- Carries a 76 x 112.75 x 7.5 mm server drive in its bay and houses the latch at its front.
- Datum: middle of the drive's front face; x right, y rear.
- Drive: M3 holes in front at x = ±33, in the sides at y = 105.5.
- Cage: guides for 1.8 mm rails along both sides; bays 9.3 mm apart.
- Lever: pivot at (-37.1, -4), hub 4.8 mm high, opens 68 degrees to a stop; its hook, 3 mm high, swings through the left side.
- Button: pivot at (28.6, -3.7), hub 4.6 mm high, rocks 14 degrees between stops; its 2.5 mm spring pushes at (36.5, -2.4), 40 degrees from x.
- Both pivot pins: 1.55 mm shank, 2.3 mm head.
- Side screws: M3 x 5, wafer head 5.6 mm wide and 0.8 mm high.
- Light pipe holder: 13.2 x 4.3 mm at x = 10.75, with a key 5.2 mm wide that stands up at x = 9.2.
- A thin spring shield clips on behind the front rail. Eight fingers above and eight below, 9.2 mm apart, reach forward over the rail; one more, 3.2 mm wide, passes through the right side.
- Load: 53 N rearward on the lever's pin.
- 200,000 a year.

Lugs, stops, spring seat and rails all have to hold their places to each other, so one zinc die casting carries them, painted black. Pin holes of 1.6 mm are drilled in line afterwards.

The frame is 7.6 mm high, which leaves 1.7 mm to the next one. A channel 5.1 mm high runs through the front rail and takes both hubs. The walls above and below it are about 1.3 mm at the pivots. Under the sunk pin head at least 0.8 mm is left, so the bearing pressure is 53 / 2 / (0.8 x 1.55) = 21 MPa.

The window for the hook has one slanted side, which stops the lever at 68 degrees. A block left standing in the channel and a slant at the rail's front stop the button.

Two pegs of 2.2 mm reach 2.6 mm into the drive's front holes. The side screws' heads sit 0.8 mm deep in the 1.8 mm rails. Four barbs, 0.3 mm high, hold the shield.

The part in build123d (millimetres):

```python
"""Frame."""

from math import cos, radians, sin, tan
from build123d import *

DRIVE_W = 76
DRIVE_L = 112.75
CORE_DRAFT = 3
SIDE_HOLE_Y = 105.5
FRONT_HOLE_X = 33
LIGHT_X = 10.75
PLAY = 0.1  # a side, round cast and moulded pieces
FRAME_H, RAIL_T, RAIL_END, DRAFT = 7.6, 1.8, 114.8, 1.5
INNER = DRIVE_W / 2
RAIL_X, OUTER = INNER + PLAY, INNER + PLAY + RAIL_T
TAB_W, TAB_T, ROOT_R = 2.8, 1.7, 1.2
SHIELD_T = 0.05  # the fingers stay elastic in E3.S bays, 9.3 apart or more
FRONT, BACK, LAND = -6.5, -SHIELD_T, 3.5  # the front rail; LAND is its half height under the shield
WEB_HALF, RELIEF, SLOPE_Y, SLOPE_DROP = 1.8, 0.55, -4, 0.35  # the rail falls away from the fingers' roots and tips
BARB_W, BARB_H, BARB_Y = 2, 0.3, (-0.75, -1.45)
PAD_W, PAD_BACK, CORNER_X = 5.2, -2.2, 34.4
CHANNEL_H, CHANNEL_BACK, CHANNEL_END = 5.1, -1.3, 37.6
PEG_D, PEG_L, POCKET_H, POCKET_X, POCKET_END, POCKET_STEP = 2.2, 2.6, 3.5, -37.5, 1.3, -0.3
WINDOW_H, WINDOW_FRONT, WINDOW_BACK = 3.5, -2.8, 6.5
SIDE_HEAD_D = 5.6
SIDE_HEAD_H = 0.8
SIDE_BORE_D = 3.4
PIT_D, PIT_Y, PIT_Z, PIT_DEPTH = 1.5, SIDE_HOLE_Y - 4.2, 2.1, 0.6
DENT_AT, DENT_L, DENT_W = ((CORNER_X + OUTER) / 2, -2.4), 3, 1.8
LEVER_PIN, BUTTON_PIN, LUG_R = (-37.1, -4), (28.6, -3.7), 2.8
PIN_HOLE_D = 1.6
PIN_TAIL_D = 2.3
PIN_HEAD_D = 2.3
PIN_SINK = 0.45
LEVER_SWING, BUTTON_SWING = 68, 14
FACE = -9
FACE_T = 2
FACE_BACK = FACE + FACE_T
HOOK_NOSE = Vector(-4.3, -0.4)
HOOK_BACK = 1.3
BUTTON_HUB_R = 2
STOP_REACH = 3.8
STOP_T = 1.1
STOP_Y = BUTTON_PIN[1] + STOP_T
SPRING_D = 2.5
SPRING_L = 5.6
SPRING_SLANT = 40
POST_D = 1.4
SEAT_DEPTH, PIP_L = 1.4, 0.45
SPRING_WAY = Vector(cos(radians(SPRING_SLANT)), sin(radians(SPRING_SLANT)))
BUTTON_SEAT = Vector(32.2, -6)
FRAME_SEAT = BUTTON_SEAT + SPRING_WAY * SPRING_L
HOLDER_W = 13.2
HOLDER_H = 4.3
VESTIGE = 0.5  # room for the stub of a gate on the holder's right side
HOLDER_ROOM = (LIGHT_X - HOLDER_W / 2 - PLAY, LIGHT_X + HOLDER_W / 2 + PLAY + VESTIGE)
KEY_W = 5.2
KEY_T = BACK - CHANNEL_BACK
FINGER_PITCH = 9.2
FINGER_COUNT = 8
FINGERS = [(i - (FINGER_COUNT - 1) / 2) * FINGER_PITCH for i in range(FINGER_COUNT)]
GAPS = [x + FINGER_PITCH / 2 for x in FINGERS[:-1]]
KEY_X, BARBS = GAPS[4], GAPS[1::4]
STANDING = (Align.CENTER, Align.CENTER, Align.MIN)


def span(x0, x1, y0, y1, radius=0, mode=Mode.ADD):
    """A rectangle between four sides, in the open sketch."""
    with Locations(((x0 + x1) / 2, (y0 + y1) / 2)):
        if radius:
            RectangleRounded(abs(x1 - x0), abs(y1 - y0), radius, mode=mode)
        else:
            Rectangle(abs(x1 - x0), abs(y1 - y0), mode=mode)


def across(y):
    """The upright plane at y; it faces the front."""
    return Plane.XZ.offset(-y)


def flank(side, x):
    """The upright plane at x on one side, about the side screw; it faces outward."""
    return Plane((side * x, SIDE_HOLE_Y, 0), x_dir=(0, 1, 0), z_dir=(side, 0, 0))


def drafted(plan, height, draft=1):
    """A plan raised to a height that tapers from the front toward the rear."""
    with BuildPart() as core:
        with BuildSketch(across(FACE_BACK)):
            Rectangle(3 * OUTER, height)
        extrude(amount=2 * FACE_BACK, taper=draft)
        extrude(plan, amount=height, both=True, mode=Mode.INTERSECT)
    return core.part


def channel(height, setback):
    """The front rail's hollow; it leaves the button's stop standing, and ends setback before the spring's seat."""
    with BuildSketch() as plan:
        span(-OUTER - 1, CHANNEL_END, FACE_BACK, CHANNEL_BACK)
        span(BUTTON_PIN[0] - STOP_REACH - 0.4, BUTTON_PIN[0] - BUTTON_HUB_R - 0.4, STOP_Y, 0, mode=Mode.SUBTRACT)
        with Locations(Location(FRAME_SEAT, SPRING_SLANT)):
            span(-setback, 5, -5, 5, mode=Mode.SUBTRACT)
    return drafted(plan.sketch, height)


def hook_pocket():
    """The window in the left rail that takes the whole hook; its slanted side stops the open lever."""
    with BuildSketch() as plan:
        span(-OUTER - 1, POCKET_X, LEVER_PIN[1], POCKET_END)
        with Locations(Location(LEVER_PIN, -LEVER_SWING)):
            span(HOOK_NOSE.X, 0, -HOOK_BACK, HOOK_BACK)
    return drafted(plan.sketch, POCKET_H) + drafted(split(plan.sketch, across(POCKET_STEP), mode=Mode.PRIVATE), CHANNEL_H)


drilled = True

with BuildPart() as frame:
    # side rails with the rear tab, the hinge lug, the corner block and the pads between the fingers
    with BuildSketch() as plan:
        span(-OUTER, -RAIL_X, LEVER_PIN[1], RAIL_END)
        span(-RAIL_X, TAB_W - RAIL_X, RAIL_END - TAB_T, RAIL_END)
        span(RAIL_X, OUTER, FRONT, RAIL_END)
        span(-OUTER, LEVER_PIN[0] + LUG_R, LEVER_PIN[1], BACK)
        with Locations(LEVER_PIN):
            Circle(LUG_R)
        span(CORNER_X, OUTER, FRONT, BACK)
        with Locations(*[(x, 0) for x in GAPS]):
            span(-PAD_W / 2, PAD_W / 2, FRONT, PAD_BACK)
        fillet([plan.vertices().sort_by_distance((s * RAIL_X, BACK))[0] for s in (-1, 1)], ROOT_R)
    extrude(amount=FRAME_H / 2, both=True, taper=DRAFT)
    fillet([e for e in frame.edges() if abs(e.center().Z) > LAND and e.center().Y > RAIL_END - 0.5], 1)
    fillet([e for e in frame.edges() if abs(e.center().Z) > LAND and e.length > DRIVE_L / 2 and abs(e.center().X) > RAIL_X + 1], 0.3)
    # front rail, with four barbs for the shield's flanges
    lean = tan(radians(DRAFT))
    half = [(BACK - lean * WEB_HALF, WEB_HALF), (BACK - RELIEF, LAND), (SLOPE_Y, LAND), (FRONT + lean * LAND, LAND - SLOPE_DROP)]
    with BuildSketch(Plane.YZ.offset(LEVER_PIN[0])):
        Polygon((BACK, 0), *half, (FRONT, 0), *[(y, -z) for y, z in half[::-1]], align=None)
    extrude(amount=CHANNEL_END - LEVER_PIN[0])
    with BuildSketch(*[Plane.YZ.offset(x) for x in BARBS]):
        Polygon((BARB_Y[0], LAND), (BARB_Y[1], LAND + BARB_H), (BARB_Y[1], LAND), align=None)
        mirror(about=Plane.XZ)
    extrude(amount=BARB_W / 2, both=True)
    # the slant on which the pressed button lands
    with BuildSketch(), Locations(Location(BUTTON_PIN, BUTTON_SWING)):
        span(0, 15, -10, FACE_BACK - BUTTON_PIN[1])
    extrude(amount=FRAME_H, both=True, mode=Mode.SUBTRACT)
    # channel, spring pocket with its pip, and the hook's window
    add([channel(CHANNEL_H, SEAT_DEPTH), channel(SPRING_D + 4 * PLAY, 0), hook_pocket()], mode=Mode.SUBTRACT)
    with Locations(Plane(FRAME_SEAT, z_dir=-SPRING_WAY)):
        Cone(POST_D / 2, 0.1, PIP_L, align=STANDING)
    # window and keyway for the light pipe holder, and two pegs for the drive
    with BuildSketch(across(CHANNEL_BACK)):
        span(*HOLDER_ROOM, -HOLDER_H / 2 - PLAY, HOLDER_H / 2 + PLAY)
    extrude(amount=CHANNEL_BACK, mode=Mode.SUBTRACT)
    with BuildSketch():
        span(KEY_X - KEY_W / 2 - PLAY, KEY_X + KEY_W / 2 + PLAY, BACK - KEY_T, 0)
    extrude(amount=FRAME_H, mode=Mode.SUBTRACT)
    with BuildSketch(across(2 * BACK)), Locations((-FRONT_HOLE_X, 0), (FRONT_HOLE_X, 0)):
        Circle(PEG_D / 2)
    extrude(amount=2 * BACK - PEG_L, taper=CORE_DRAFT)
    # window for the side finger, and a dent above and below in the corner block
    with BuildSketch(Plane.YZ.offset(RAIL_X)):
        span(WINDOW_FRONT, WINDOW_BACK, -WINDOW_H / 2, WINDOW_H / 2, 0.3)
    extrude(amount=RAIL_T, mode=Mode.SUBTRACT)
    with BuildSketch():
        span(RAIL_X - ROOT_R, RAIL_X, BACK, WINDOW_BACK)
    extrude(amount=WINDOW_H / 2, both=True, mode=Mode.SUBTRACT)
    for s in (-1, 1):
        with BuildSketch(Plane.XY.offset(s * FRAME_H / 2)), Locations(DENT_AT):
            SlotOverall(DENT_L, DENT_W)
        extrude(amount=-s * PIT_DEPTH, taper=10, mode=Mode.SUBTRACT)
        # seat for the side screw, with two pits before it
        with Locations(flank(s, OUTER)):
            CounterBoreHole(SIDE_BORE_D / 2, SIDE_HEAD_D / 2 + 0.3, SIDE_HEAD_H, RAIL_T + 0.1)
        with Locations(*[Plane((s * OUTER, PIT_Y, z), z_dir=(s, 0, 0)) for z in (-PIT_Z, PIT_Z)]):
            Hole(PIT_D / 2, PIT_DEPTH)
    # each pin's head lies sunk in the underside
    with BuildSketch(Plane.XY.offset(-FRAME_H / 2)), Locations(LEVER_PIN, BUTTON_PIN):
        Circle(PIN_HEAD_D / 2 + 0.1)
    extrude(amount=PIN_SINK, mode=Mode.SUBTRACT)
    if drilled:
        with Locations(*[(*pin, FRAME_H / 2) for pin in (LEVER_PIN, BUTTON_PIN)]):
            CounterSinkHole(PIN_HOLE_D / 2, PIN_TAIL_D / 2, counter_sink_angle=90)

result = frame.part
```
